- Carries the sprung lid of a splash-proof cable coupler. The lid turns through 128 degrees and also latches the mating plug.
- Two plastic ears hold it: holes 5.1 mm, inner faces 24.4 mm apart, outer faces 30.8 mm apart.
- Between them the lid's two knuckles turn on it, with 5.25 mm holes. They lie 9.1 to 11.7 mm either side of the middle.
- A spring coil of 9 mm inside diameter lies loose round the middle.
- Worst load: 80 N across the pin, through the knuckles, when someone tugs the latched cord.
- It goes in from one side, after lid and spring are in place, and must not work out.
- Wet at times; 20,000 needed a year.

A plain 5 mm shank fits the far ear with 0.1 mm of play and the knuckles with 0.25 mm, so the lid turns freely. Stainless 304 stands the splashes.

Strength is no issue. Each side takes 40 N at 3.4 mm from knuckle to ear: 136 N mm, or 11 MPa in bending. The far ear, where the pin's tapered end leaves 1.7 mm of full shank, sees 40 / (5 x 1.7) = 4.7 MPa.

Only one ear should grip, so that the pin slides through everything else. A knurl 5.2 mm across lies under the head and bites in the first ear, over 2.8 mm of its 3.2 mm thickness. The head, 6.5 x 1.2 mm, stops the pin at the right depth. The shank is 30.8 mm long and ends flush with the far ear. Its last 1.5 mm tapers to 3.6 mm to find the holes of knuckles and second ear.

Cold heading forms the head from wire with almost no waste, and the knurl is rolled afterwards.

CAD program (CadQuery, mm):

```python
"""Hinge pin. z runs from under the head to the tip; the middle between the ears lies at z = 15.4."""

import cadquery as cq

PIN_D = 5
PIN_HEAD_D, PIN_HEAD_H = 6.5, 1.2
EAR_IN = 12.2
EAR_OUT = 15.4
KNURL_D = 5.2

end, r, knurl = 2 * EAR_OUT, PIN_D / 2, EAR_OUT - EAR_IN
head_round = 0.8

result = (
    cq.Workplane("XZ")
    .moveTo(0, -PIN_HEAD_H)
    .lineTo(PIN_HEAD_D / 2 - head_round, -PIN_HEAD_H)
    .tangentArcPoint((PIN_HEAD_D / 2, -PIN_HEAD_H + head_round), relative=False)
    .lineTo(PIN_HEAD_D / 2, 0)
    .lineTo(KNURL_D / 2, 0)
    .lineTo(KNURL_D / 2, knurl - 0.4)
    .lineTo(r, knurl)
    .lineTo(r, end - 1.5)
    .lineTo(r - 0.7, end)
    .lineTo(0, end)
    .close()
    .revolve(360, (0, 0, 0), (0, 1, 0))
)
```
